Our waiter robot's white torso needs a dark red accent that sweeps up its left front corner and makes the waist look slim. It carries nothing, but gets wiped daily with detergent.

The torso, from the body axis (x left, y rear, z above the floor, mm):
- z 380: side x 112, front y −106, corner radius 24
- z 620: side x 165, front y −137, corner radius 26
- z 900: side x 210, front y −150, corner radius 24

The side is measured at the shell's seam, y 44, and tapers 3.5° toward the front. Keep ahead of that seam. A shoulder ring comes down to z 993, and a tray's rear edge stands at y −153 from z 797 to 850. Quantity: 200 a year.

Paint alone would need masking on a double curve, so the accent is a separate thin skin. Vacuum-formed ABS follows the corner exactly; it is then routed to its outline and painted red before it is bonded on.

It is 2.4 mm thick over a 0.1 mm glue line. So it stands out enough to read as a raised edge, yet stays about 5 mm behind the tray.

The outline runs from z 333 at the waist to 958, which leaves 35 mm under the shoulder ring. Two long arcs form its edges, one on the front and one on the flank. They keep to the torso's corner as it moves outward, and the rear one stays well ahead of the seam. Short straight cuts close both ends.

CAD program (FreeCAD, mm):

```python
"""Left strip, in a frame of its own: the origin is the brief's point (150, -128, 640), on the torso's corner; x runs up along the strip, y across it toward its front edge, and z out from the corner."""

import math
import FreeCAD as App
import Part
from FreeCAD import Vector

TRIM_WALL = 2.4
BOND = 0.1
TORSO_ROWS = [
    (240, 87, -86, 88, 20, 0), (300, 93, -92, 88, 20, 0), (380, 112, -106, 88, 24, 0), (500, 139, -123, 88, 26, 0), (620, 165, -137, 88, 26, 0), (760, 188, -147, 88, 26, 0), (900, 210, -150, 88, 24, 0),
    (970, 218, -149, 88, 22, 0), (1040, 218, -146, 88, 20, 0.3), (1110, 218, -142, 88, 20, 0.7), (1155, 217, -139, 88, 20, 1), (1180, 215, -135, 80, 20, 1), (1196, 211, -129, 66, 20, 1),
    (1204, 168, -118, 52, 20, 1), (1209, 100, -102, 40, 20, 1), (1210, 60, -80, 28, 16, 1)]
SEAM_Y = 44
TOP_SLOPE, SIDE_DRAFT, FRONT_CROWN, BACK_CORNER = 17, 3.5, 2.5, 26
STRIP_OUTLINE = [(172, -146, 930), (203, -138, 956), (211, -80, 958), (152, -46, 585), (96, -31, 333), (92, -83, 342), (65, -103, 376), (113, -133, 615)]
STRIP_X, STRIP_Z = Vector(0.18, -0.09, 1), Vector(1, -1, -0.27)
STRIP_PLANE = App.Placement(Vector(150, -128, 640), App.Rotation(STRIP_X, STRIP_Z.cross(STRIP_X), STRIP_Z, "ZXY"))


def smooth(rows):
    """Rows along a fair curve: the corners between the given rows are cut twice."""
    for _ in range(2):
        rows = [rows[0], *(tuple(u + (v - u) * t for u, v in zip(a, b)) for a, b in zip(rows, rows[1:]) for t in (0.25, 0.75)), rows[-1]]
    return rows


def heading(before, here, after):
    a, b = here - before, after - here
    return a * (b.Length / a.Length) + b * (a.Length / b.Length) if a.Length and b.Length else a + b


def spline(points, ends, at):
    """The cubic spline that passes points at the parameters at, with the exact derivatives ends at its two ends."""
    last = len(points) - 1
    h = [b - a for a, b in zip(at, at[1:])]
    chords = [(b - a) * (1 / d) for a, b, d in zip(points, points[1:], h)]

    # derivatives at the points, from equal curvature on both sides of each
    ratios, slopes = [0], [ends[0]]
    for i in range(1, last):
        pivot = 2 * (h[i - 1] + h[i]) - h[i] * ratios[-1]
        pull = chords[i - 1] * (3 * h[i]) + chords[i] * (3 * h[i - 1])
        slopes.append((pull - slopes[-1] * h[i]) * (1 / pivot))
        ratios.append(h[i - 1] / pivot)
    slopes.append(ends[1])
    for i in range(last - 1, 0, -1):
        slopes[i] = slopes[i] - slopes[i + 1] * ratios[i]

    poles = [points[0], points[0] + slopes[0] * (h[0] / 3)]
    for i in range(1, last):
        bend = (chords[i] * 6 - slopes[i] * 4 - slopes[i + 1] * 2) * (1 / h[i])
        poles.append(points[i] + slopes[i] * ((h[i] - h[i - 1]) / 3) - bend * (h[i - 1] * h[i] / 6))
    poles += [points[-1] - slopes[-1] * (h[-1] / 3), points[-1]]

    curve = Part.BSplineCurve()
    curve.buildFromPolesMultsKnots(poles, [4] + [1] * (last - 1) + [4], at, False, 3)
    return curve.toShape()


def skin(rings, depth):
    """The loft through rings of points, sunk by depth along its normals, so that two of them leave an even wall."""
    count, half, last, sections = len(rings[0]), len(rings[0]) // 2, len(rings) - 1, []
    marks = [0]
    for k in range(half):
        marks.append(marks[-1] + sum((ring[k + 1] - ring[k]).Length for ring in rings))
    marks = [m / marks[-1] for m in marks]
    for i, ring in enumerate(rings):
        below, above = rings[max(i - 1, 0)], rings[min(i + 1, last)]
        shifts = [heading(below[k], p, above[k]).cross(heading(ring[k - 1], p, ring[(k + 1) % count])).normalize() * depth for k, p in enumerate(ring)]
        if i in (0, last):  # the ends stay flat
            axis = (ring[count // 3] - ring[0]).cross(ring[2 * count // 3] - ring[0]).normalize()
            shifts = [s + axis * ((-depth if i else depth) - s.dot(axis)) for s in shifts]
        points, edges = [p + s for p, s in zip(ring, shifts)], []
        for side, at in ((points[:half + 1], marks), ([*points[half:], points[0]], [1 - m for m in marks[::-1]])):
            ends = [Vector((side[b] - side[a]).x / (at[b] - at[a]), 0, 0) for a, b in ((0, 1), (-2, -1))]
            edges.append(spline(side, ends, at))
        sections.append(Part.Wire(edges))
    return Part.makeLoft(sections, True, False, False, 8)


def torso_ring(z, half, front, back, corner, lean):
    """A crowned front, round corners, sides that widen toward the seam, and a flat back."""
    draft, crown, seam = math.radians(SIDE_DRAFT), math.radians(FRONT_CROWN), min(SEAM_Y, back - 22)
    y = front + corner + (half - corner) * math.tan(crown / 2)
    x = half - (seam - y) * math.tan(draft) - corner / math.cos(draft)
    edge = [(x + corner * math.sin(a), y - corner * math.cos(a)) for a in (crown + (math.pi / 2 - draft - crown) * k / 5 for k in range(6))]
    rear = [(half - BACK_CORNER * (1 - math.cos(a)), seam + (back - seam) * math.sin(a)) for a in (k * math.pi / 10 for k in range(6))]
    chest = [(edge[0][0] * t, front + (edge[0][1] - front) * t * t) for t in (0.3, 0.58, 0.8, 0.93)]
    flank = [(edge[-1][0] + (half - edge[-1][0]) * t, edge[-1][1] + (seam - edge[-1][1]) * t) for t in (0.07, 0.22, 0.48, 0.72, 0.89)]
    flat = [(rear[-1][0] * t, back) for t in (0.92, 0.78, 0.58, 0.3)]
    left = [*chest, *edge, *flank, *rear, *flat]
    return [Vector(x, y, z + lean * y * math.tan(math.radians(TOP_SLOPE))) for x, y in [(0, front), *left, (0, back), *((-x, y) for x, y in left[::-1])]]


def torso_body(depth=0):
    return skin([torso_ring(*row) for row in smooth(TORSO_ROWS)], depth)


def strip_body(depth):
    return torso_body(depth).transformed(STRIP_PLANE.inverse().toMatrix())


STRIP_CORNERS = [tuple(round(v) for v in tuple(STRIP_PLANE.inverse().multVec(Vector(*p)))[:2]) for p in STRIP_OUTLINE]


def strip_outline(z):
    p = [Vector(x, y, z) for x, y in STRIP_CORNERS]
    return Part.Face(Part.Wire([
        Part.LineSegment(p[0], p[1]).toShape(),
        Part.LineSegment(p[1], p[2]).toShape(),
        Part.Arc(p[2], p[3], p[4]).toShape(),
        Part.LineSegment(p[4], p[5]).toShape(),
        Part.LineSegment(p[5], p[6]).toShape(),
        Part.Arc(p[6], p[7], p[0]).toShape(),
    ]))


def make_left_strip():
    strip = strip_outline(-90).extrude(Vector(0, 0, 180))
    strip = strip.common(strip_body(-BOND - TRIM_WALL))
    return strip.cut(strip_body(-BOND))


result = make_left_strip()
Part.show(result)
```
